In a robotic mower the cutter's motor hangs in a cup that moves 40 mm up and down. This part carries the cup, slides on two rods, and is driven by a helical ramp on a hand-turned drum.

Datum: the drum's axis, and z = 0 at the cup's rim at the top of the travel. The cup is 88 mm across at the rim, with a 3 mm wall. Four 3.9 mm screws hold the cup at radius 39.5, on the diagonals. The rods are 8 mm steel at x = ±76; they end at z = 22 and stand free down to z = -46.5.

The ramp reaches from radius 29 to 34, is 3 mm thick, and has a 1.2 mm radius at its root. Toward the nose, square to the rods, its middle is at z = 3. From there it falls 50 mm per turn, anticlockwise from above. The drum passes through the part.

The load is about 10 N, both rods are greased, and it must never jam. The motor's 5 mm lead comes up 38 mm behind the axis and needs holding. 30,000 a year.

Jamming is the main risk, because the ramp lifts at one side. The load acts about 32 mm from the plane of the rods. With friction of 0.2, a sleeve of length L jams beyond L / 0.4. The rods offer 68.5 mm, less 40 of travel, so I make the sleeves 27 mm long. Their limit is 67 mm, twice what is needed.

Glass-filled nylon, injection moulded, is stiff and slides well on greased steel. The sleeves are drilled straight to 8.2 mm after moulding, since both must line up.

The body is a 3 mm plate with a 70 mm hole, 1 mm clear of the ramp all round. Ribs run out to the sleeves. Toward the nose, one tooth stands under the ramp and two over it, 0.2 mm clear, shaped to its slope. They start at radius 30.2, clear of the ramp's root.

Behind the axis, the lead clicks through a 4.2 mm gap into a 5.1 mm hole.

CAD program (build123d, mm):

```python
"""Lift yoke. Slides on the two rods, carries the motor cup, and grips the drum's ramp with three teeth. Rods and ramp are greased.

The cup's rim, z = 0 in the brief, is at z = 150 here; the nose points to -y."""

import math
from build123d import *

CLEAR_4 = 4.5
CUT_HIGH = 60
CUT_STEP = 5
STEP_ANGLE = 36
LEAD = CUT_STEP * 360 / STEP_ANGLE
DRUM_R = 29
RAMP_R = 34
RAMP_T = 3
RAMP_Z = 153
FORK_ANGLE = 17
DRUM_WALL = 2.4
TOOTH_R = DRUM_R + DRUM_WALL / 2  # the fork's teeth clear the radius at the root of the ramp
FORK_AT = -90
CUP_TOP = CUT_HIGH + 90
CUP_R = 44
COLUMN_R = 39.5
DIAGONALS = (45, 135, 225, 315)
YOKE_T, SLEEVE_D, SLEEVE_Z, LEAD_HOLE_R = 3, 8.2, (144.5, 171.5), 38
ROD_X = 76
ROD_D = 8
LEAD_D = 5


def slope(degrees):
    return math.tan(math.radians(degrees))


def both(half):
    """The closed outline that a right half stands for."""
    return [*half, *((-p[0], *p[1:]) for p in reversed(half) if p[0])]


def moved_in(points, inset):
    """An anticlockwise polygon with every side moved in."""
    out = []
    for before, point, after in zip([points[-1], *points], points, [*points[1:], points[0]]):
        a, b = (Vector(p[1] - q[1], q[0] - p[0]).normalized() for p, q in ((before, point), (point, after)))
        shift = (a + b) * inset / (1 + a.dot(b))
        out.append((point[0] + shift.X, point[1] + shift.Y))
    return out


def outline(points, z=0.0, radius=0.0):
    """A flat polygon with round corners."""
    wire = Wire.make_polygon([(x, y, z) for x, y in points])
    return wire.fillet_2d(radius, wire.vertices()) if radius > 0 else wire


def prism(points, z0, z1, draft=1.0, radius=0.0, inset=0.0):
    """An anticlockwise polygon at z0, drawn to z1; it narrows on the way by the draft."""
    face = Face(outline(moved_in(points, inset), z0, radius and max(radius - inset, 0.3)))
    way = Vector(0, 0, z1 - z0)
    if face.normal_at().Z * way.Z < 0:
        face = -face
    return Solid.extrude_taper(face, way, draft) if draft else Solid.extrude(face, way)


def rectangle(w, h, x=0.0, y=0.0):
    return [(x - w / 2, y - h / 2), (x + w / 2, y - h / 2), (x + w / 2, y + h / 2), (x - w / 2, y + h / 2)]


def cone(d, z0, z1, draft=1.0, at=(0, 0)):
    """A round of diameter d at z0, which narrows toward z1."""
    plane = Plane((*at, z0), x_dir=(1, 0, 0), z_dir=(0, 0, z1 - z0))
    if not draft:
        return Solid.make_cylinder(d / 2, abs(z1 - z0), plane)
    return Solid.make_cone(d / 2, d / 2 - abs(z1 - z0) * slope(draft), abs(z1 - z0), plane)


def sides(*places):
    """Places on the right, and their twins on the left."""
    return [(s * p[0], *p[1:]) for p in places for s in (1, -1)]


def polar(radius, *angles):
    return [(radius * math.cos(math.radians(a)), radius * math.sin(math.radians(a))) for a in angles]


def section(points):
    """A sketch (radius, height) to revolve about Z."""
    return Face(Wire.make_polygon([(r, 0, z) for r, z in points]))


class Round(BasePartObject):
    """A boss or hole of diameter d at z0, which narrows toward z1 by the draft."""

    def __init__(self, d, z0, z1, draft=1.0, mode=Mode.ADD):
        super().__init__(cone(d, z0, z1, draft), mode=mode)


class Pad(BasePartObject):
    """A pad, rib or pocket: an outline at z0, which narrows toward z1 by the draft."""

    def __init__(self, points, z0, z1, draft=1.0, radius=0.0, mode=Mode.ADD):
        super().__init__(prism(points, z0, z1, draft, radius), mode=mode)


def ramp_height(angle):
    """The middle of the drum's left-handed ramp; the yoke's fork stands at angle 0."""
    return RAMP_Z - angle * LEAD / 360


def helical(r0, r1, below, above, start, end, floor=None):
    """A strip along the ramp, between two radii and two heights; or from a level floor up to it."""
    count = max(round((end - start) / 10), 3)
    wires = []
    for angle in (start + (end - start) * k / count for k in range(count + 1)):
        z = ramp_height(angle)
        low = z + below if floor is None else floor
        wires.append(Wire.make_polygon([(*polar(r, FORK_AT + angle)[0], h) for r, h in ((r0, low), (r1, low), (r1, z + above), (r0, z + above))]))
    return Solid.make_loft(wires)


top, bore = CUP_TOP + YOKE_T, RAMP_R + 1
with BuildPart() as yoke:
    with BuildSketch(Plane.XY.offset(CUP_TOP)):
        Circle(CUP_R + 2)
        Polygon(*both([(30, -30), (ROD_X, -6), (ROD_X, 6), (30, 30)]), align=None)
        Circle(bore, mode=Mode.SUBTRACT)
        with Locations(*polar(COLUMN_R, *DIAGONALS)):
            Circle(CLEAR_4 / 2, mode=Mode.SUBTRACT)
        with Locations((0, LEAD_HOLE_R)):  # the motor's lead clicks into a keyhole
            Circle(LEAD_D / 2 + 0.05, mode=Mode.SUBTRACT)
            Rectangle(LEAD_D - 0.8, 5, align=(Align.CENTER, Align.MAX), mode=Mode.SUBTRACT)
    extrude(amount=YOKE_T)
    with Locations(*sides((ROD_X, 0))):
        Round(ROD_D + 5.4, CUP_TOP, SLEEVE_Z[1])
        Round(ROD_D + 5.4, CUP_TOP, SLEEVE_Z[0])
    with Locations(*sides(((ROD_X - 5 + bore + 1) / 2, 0))):
        Pad(rectangle(ROD_X - 5 - bore - 1, 2.2), top - 1, top + 11)
    with Locations(*sides((ROD_X, 0))):
        Round(SLEEVE_D, *SLEEVE_Z, 0, Mode.SUBTRACT)
    # the fork: one tooth under the ramp, and one over it on either side
    span = FORK_ANGLE + 3
    for z0, z1 in ((top - 1, top + 8.5), (CUP_TOP + 1, CUP_TOP - 3.5)):
        revolve(section([(bore, z0), (bore + 3, z0), (bore + 2.8, z1), (bore + 0.2, z1)]).rotate(Axis.Z, FORK_AT - span), Axis.Z, 2 * span)
    for start, end, below, above in ((-6, 6, -RAMP_T / 2 - 3, -RAMP_T / 2), (-FORK_ANGLE, -9, RAMP_T / 2 + 0.2, RAMP_T / 2 + 3.2), (9, FORK_ANGLE, RAMP_T / 2 + 0.2, RAMP_T / 2 + 3.2)):
        add(helical(TOOTH_R, bore + 1, below, above, start, end))

result = yoke.part
```
